- Outer support of a pivot pin in the welded frame of a warehouse robot. The pin carries a swinging arm with a drive wheel.
- Datum: y forward from the wheel's axle, z up from the floor.
- Pin: 30 mm, at y 250, z 85. It presses upward with 3.35 kN at worst, shock included.
- A keeper for the pin is held by two M6 screws at y 228 and 272, z 110.
- Two cross plates, 6 mm thick, stand at y -115 and 115. Each has a slot 6.4 mm wide, open upward from z 100, to take this part.
- A level plate lies on top, underside at z 162, from y 118 to 485.
- The wheel's six screws, on a 54 mm circle with 13 mm heads, must be reached through this part at y 0, z 100.
- Nothing may hang below z 30.
- Dry, dusty halls. 600 a year.

The job is flat: hold a pin ahead of two cross plates and under a top plate. One laser-cut 6 mm S235 plate does it, 625 mm long and 126 mm high, from z 36 to 162.

Two slots open downward, from z 36 to 100, cross-lap with the cross plates, so the sill drops in and stands square for welding. It runs past both plates, which makes it a beam held at two places. It also leaves 22 mm of steel behind the rear slot.

The weakest place is over the front slot, where 62 mm of height remain. With the whole pin load ahead of it, the stress is 3,350 x 132 / 3,844 = 115 MPa, half of S235's yield. The pin's bearing pressure is 3,350 / (30 x 6) = 19 MPa.

The 76 mm hole at the axle clears the screw heads, which reach 67 mm across. The keeper's two holes are tapped M6 in the plate itself. Powder coat follows, with the threads masked.

CAD program (CadQuery, mm):

```python
"""Sill."""

import cadquery as cq

CLEARANCE = 30
PLATE = 6
FLOOR_Z = CLEARANCE + PLATE
BULKHEAD_Y = 115
SILL_END = 485
CAP_Z = 162
SLOT_PLAY = 0.2
SILL_LAP_Z = 100
WHEEL_D = 200
AXLE_Z = WHEEL_D / 2
PIVOT_Y = 250
PIVOT_Z = 85
PIN_D = 30
KEEPER_PITCH = 44
KEEPER_UP = 25


def rect(x0, x1, y0, y1):
    """A plate in the YZ plane, by the edges of its rectangle."""
    return (
        cq.Workplane("YZ")
        .center((x0 + x1) / 2, (y0 + y1) / 2)
        .rect(abs(x1 - x0), abs(y1 - y0))
        .extrude(PLATE / 2, both=True)
    )


def holes(spots, d):
    """Pins that cut round holes through the plate."""
    return cq.Workplane("YZ").pushPoints(spots).circle(d / 2).extrude(PLATE, both=True)


lap = PLATE / 2 + SLOT_PLAY
sill = rect(-BULKHEAD_Y - 25, SILL_END, FLOOR_Z, CAP_Z)
for s in (1, -1):
    sill = sill.cut(rect(s * BULKHEAD_Y - lap, s * BULKHEAD_Y + lap, 0, SILL_LAP_Z))
sill = (
    sill.cut(holes([(0, AXLE_Z)], 76))  # a key reaches the wheel screws
    .cut(holes([(PIVOT_Y, PIVOT_Z)], PIN_D + SLOT_PLAY))
    .cut(holes([(PIVOT_Y + s * KEEPER_PITCH / 2, PIVOT_Z + KEEPER_UP) for s in (1, -1)], 6))
)

result = sill
```
